A floor robot's driven wheel hangs on the shaft of its last gear, which leaves the gear case through a bush. Design that gear with its shaft. Heights count from the gear plate's inner face; the road wheel is on the negative side.
- Bush: bore 8 mm, from −6 to 0. Far bearing: a 6 mm hole in the PA6 case, from 10.3 to 12.5 mm.
- Driving pinion: PA6, module 0.8, 14 teeth, shift +0.3, 20 mm away, at heights 4.3 to 9.8 mm.
- The driving gear's wheel, 14.5 mm in tip radius, turns on that same axis below 4.3 mm.
- Wheel hub: a 5.5 mm square socket from −6.7 to −13 mm, held by a 2.9 mm thread-forming screw.
- Torque 0.35 N m, peak 0.7; up to 27 N at the tyre, centred at −11.6 mm.
- 120,000 a year.

The tightest spot is the teeth, which are loaded afresh at every turn. At peak they pass on 700 / 14.4 = 49 N. With a contact ratio of 1.5, one tooth bears this alone up to 1.3 mm above its root, and the slanting force then crosses the tooth's middle at 1.15 mm. The root is 1.3 mm thick: 6 × 49 × 1.15 / (5 × 1.3²) = 40 MPa in bending, and half of that at 0.35 N m. Acetal yields at about 65 MPa, and bears about 25 MPa over millions of turns. The square that drives the hub, 5.4 mm across, sees 700 / (0.208 × 5.4³) = 21 MPa in torsion at peak, which acetal bears too. Acetal also suits the PA6 pinion and slides well in both bearings, so one injection moulding replaces a gear on a steel shaft.

The distance of 20 mm asks for 36 teeth. They stand from 4.8 to 9.8 mm, above the neighbour's wheel; below them the shaft is 9.6 mm at most and clears that wheel by 0.7 mm.

The journals are 7.8 and 5.8 mm, each with 0.2 mm of play. With 27 N overhung by 8.6 mm from the bush's middle, the bush takes about 43 N from the tyre, or 0.9 MPa.

The gear is dished to a 2 mm web. A 3.4 mm core from behind and the screw's pilot from the front hollow the shaft, so that thick plastic doesn't sink. A 1.5 mm wall stays between them.

The part in build123d (millimetres):

```python
"""Wheel output gear. Runs in the gear case and in the bush; its square end drives the hub."""

import math
from build123d import *

def polar(radius, angle, centre=(0, 0)):
    return centre[0] + radius * math.cos(math.radians(angle)), centre[1] + radius * math.sin(math.radians(angle))


DRAFT = 0.6  # hidden faces over 3 mm high
SMALL, LARGE = 2.2, 2.9  # thread-forming screws
PILOT = {SMALL: 1.7, LARGE: 2.3}
PROFILE_SHIFT = 0.3
BACKLASH = 0.1
PIN_D = 2
PIN_PLAY = 0.2
WHEEL_STAGES = [(0.8, 36, 14), (0.7, 40, 14), (0.6, 38, 14), (0.5, 36, 12)]  # 59.8 to 1
HIGH_WHEEL = (4.8, 9.8)
JOURNAL_D, DRIVE_SQUARE = 7.8, 5.4  # the shaft in the bush, and its square end
ARM_T = 12.5


def lean(height):
    """How far a drafted wall leans over its height."""
    return abs(height) * math.tan(math.radians(DRAFT))


def rects(width, depth, *spots, corner=0):
    with BuildSketch() as outline:
        with Locations(*spots or [(0, 0)]):
            RectangleRounded(width, depth, corner) if corner else Rectangle(width, depth)
    return outline.sketch


def discs(diameter, *spots, bore=0):
    with BuildSketch() as outline:
        with Locations(*spots or [(0, 0)]):
            Circle(diameter / 2)
            if bore:
                Circle(bore / 2, mode=Mode.SUBTRACT)
    return outline.sketch


def poly(*corners, corner=0):
    turn = sum(a[0] * b[1] - b[0] * a[1] for a, b in zip(corners, corners[1:] + corners[:1]))
    with BuildSketch() as outline:
        Polygon(*(corners if turn > 0 else corners[::-1]), align=None)
        if corner:
            fillet(outline.vertices(), corner)
    return outline.sketch


def toothed(module, teeth, pinion):
    """20 degree involute teeth. A wheel has a tooth on +x and a pinion a gap, so that they mesh along x."""
    shift, slope, pitch_r = PROFILE_SHIFT * (1 if pinion else -1), math.radians(20), module * teeth / 2
    involute = lambda angle: math.tan(angle) - angle
    half = lambda r: math.degrees((math.pi / 2 + 2 * shift * math.tan(slope) - BACKLASH) / teeth + involute(slope) - involute(math.acos(min(pitch_r * math.cos(slope) / r, 1))))
    radii = [pitch_r + module * (shift + step) for step in (-1.25, 0, 1)]
    edges = []
    for k in range(teeth):
        middle = 360 / teeth * (k + pinion / 2)
        rising, falling = ([polar(r, middle + way * half(r)) for r in radii] for way in (-1, 1))
        edges += [Edge.make_three_point_arc(*rising), Edge.make_line(rising[2], falling[2]), Edge.make_three_point_arc(*falling[::-1]), Edge.make_line(falling[0], polar(radii[0], middle + 360 / teeth - half(radii[0])))]
    with BuildSketch() as outline:
        add(Face(Wire(edges)))
    return outline.sketch


def prism(outline, start, end, angle=None, on=Plane.XY):
    """A sketch extruded from one height to another. It narrows on its way by the draft; a negative angle widens it."""
    angle = DRAFT * (abs(end - start) > 3.01) if angle is None else angle
    way, solids = on.z_dir * math.copysign(1, end - start), []
    for face in outline.faces():
        with BuildPart() as body:
            extrude(on.offset(start) * face, abs(end - start), dir=way)
            if angle:
                draft([f for f in body.faces() if abs(f.normal_at().dot(way)) < 0.5], Plane(on.offset(start).origin, z_dir=way), angle)
        solids += body.solids()
    return Part(solids)


def spun(section, *spots, on=Plane.XY, arc=360):
    """A section of (radius, height) corners, or its sketch, revolved about each spot."""
    with BuildPart() as body:
        revolve(Plane.XZ * (poly(*section) if isinstance(section, list) else section), Axis.Z, arc)
    return Part([on * Pos(*spot) * solid for spot in spots or [(0, 0)] for solid in body.solids()])


def pad(outline, start, end, angle=None, on=Plane.XY):
    add(prism(outline, start, end, angle, on))


def pocket(outline, start, end, angle=None, on=Plane.XY):
    add(prism(outline, start, end, angle, on), mode=Mode.SUBTRACT)


def pin_holes(diameter, spots, start, end, on=Plane.XY):
    pocket(discs(diameter, *spots), start, end, 0, on)


def lead_ins(diameter, spots, mouth, way, size=0.4):
    """Chamfers at the mouths of holes that run up (1) or down (-1) from there."""
    r = diameter / 2
    add(spun([(0, mouth - way * 0.05), (r + size + 0.05, mouth - way * 0.05), (r - 0.1, mouth + way * (size + 0.1)), (0, mouth + way * (size + 0.1))], *spots), mode=Mode.SUBTRACT)


def screw_holes(screw, spots, start, end, on=Plane.XY):
    """Pilots for thread-forming screws, with a lead-in."""
    radius, way, taper = PILOT[screw] / 2, math.copysign(0.4, end - start), lean(end - start) / 2
    return spun([(0, start), (radius + 0.4, start), (radius + taper, start + way), (radius - taper, end), (0, end)], *spots, on=on)


def pilots(screw, spots, start, end, on=Plane.XY):
    add(screw_holes(screw, spots, start, end, on), mode=Mode.SUBTRACT)


def gear(stage, wheel, pinion_stage=None, pinion=None, bore=PIN_D + PIN_PLAY):
    """A wheel between two heights, dished on its free face, with the next stage's pinion on the other."""
    module, teeth, _ = stage
    free, way = (wheel[0], 1) if pinion and pinion[1] > wheel[1] else (wheel[1], -1)
    with BuildPart() as part:
        pad(toothed(module, teeth, False), *wheel, 0)
        pocket(discs(module * (teeth - 8.5), bore=bore + 3.4), free, free + way * (wheel[1] - wheel[0] - 2))
        if pinion:
            pad(toothed(pinion_stage[0], pinion_stage[2], True), *pinion, 0)
            pin_holes(bore, [(0, 0)], -1, 15)
            lead_ins(bore, [(0, 0)], min(*wheel, *pinion), 1, 0.3)
    return part.part


with BuildPart() as part:
    add(gear(WHEEL_STAGES[0], HIGH_WHEEL))
    add(spun([(0, -6.4), (JOURNAL_D / 2 - 0.3, -6.4), (JOURNAL_D / 2, -6.1), (JOURNAL_D / 2, 0.3), (4.7, 0.3), (4.8, 5), (0, 5)]))
    add(spun([(0, 6.5), (3.8, 6.5), (3.75, 10.05), (2.9, 10.05), (2.9, ARM_T - 0.3), (2.6, ARM_T), (0, ARM_T)]))
    pad(rects(DRIVE_SQUARE, DRIVE_SQUARE, corner=0.6), -6.4, -13)
    pilots(LARGE, [(0, 0)], -13, -3)
    pocket(discs(3.4), ARM_T, -1.5)

result = part.part
```
